The job is to insulate a live copper arm, 12 kV, between a breaker's resin pole and the contact at the arm's end. The sleeve slips over a spigot on the pole, and the arm then holds it there through an O-ring.

All lengths run along the arm from the pole's flat face. The spigot is 75.8 in diameter at its root, tapers slightly and is 12 long; the boss behind it is 85 across. The arm is 40 in diameter. Its collar, 48 across and 5 thick, has its near face at 141.2. The O-ring is 40 x 4 and should be squeezed by 0.8. The contact cage, 70 across, begins at 150.

Axial load is only the ring's squeeze. Indoor air, with some damp and dust. 7,200 a year.

Epoxy cast by pressure gelation suits the voltage and lets me draw a core from each end. So the bore narrows from both ends toward an inner wall: from 76 at the pole, and from 74 at the outer end.

That wall is 4 thick, with a 40.4 hole for the arm. Its outer face lies at 138, which leaves 3.2 to the collar, so the 4 mm cord is squeezed by 0.8 and presses the sleeve on to the pole. Beyond the wall a cuff runs on to 148. It shrouds the collar and stays 2 mm short of the contact cage.

Outside, the tube is 85 in diameter near the pole and 79 at its waist, with at least 4 mm of resin in the wall. A low bead, 87 across, strengthens the mouth that fits over the spigot.

The model, in build123d:

```python
"""Arm sleeve."""

from build123d import *

SPIGOT_R = 38
SLEEVE_R, SLEEVE_L, SLEEVE_WALL_AT, SLEEVE_TAPER, SLEEVE_CUFF_AT = 42, 148, 138, (25, 118), 124
SLEEVE_BEAD = (10, 1)  # length and height of the bead round its root
ARM_D = 40


def outline(*corners):
    """A closed sketch through corners (u, v), or (u, v, fillet radius)."""
    area = sum(a[0] * b[1] - b[0] * a[1] for a, b in zip(corners, corners[1:] + corners[:1]))
    with BuildSketch() as sketch:
        Polygon(*[c[:2] for c in (corners if area > 0 else corners[::-1])], align=None)
        for u, v, radius in (c for c in corners if len(c) > 2):
            fillet(sketch.vertices().sort_by_distance((u, v, 0))[0], radius)
    return sketch.sketch


def turn(sketch, mode=Mode.ADD, place=Location()):
    """Revolves a sketch of (radius, height) about the z axis of place."""
    revolve(place * Plane.XZ.location * sketch, Axis.Z.located(place), mode=mode)


r, root, wall, hole, (length, height) = SLEEVE_R, SLEEVE_R + 0.5, SLEEVE_WALL_AT, ARM_D / 2 + 0.2, SLEEVE_BEAD
bead = [(root + height, 0, 2), (root + height, length, 3), (root, length + 2 * height, 3)]
with BuildPart() as p:
    turn(outline((SPIGOT_R, 0), *bead, (root, SLEEVE_TAPER[0], 60), (r - 2.5, SLEEVE_TAPER[1], 6), (r, SLEEVE_CUFF_AT, 6), (r, SLEEVE_L, 4),
                 (r - 5, SLEEVE_L), (r - 5.5, wall, 1), (hole, wall), (hole, wall - 4), (r - 7, wall - 4, 2)))

result = p.part
```
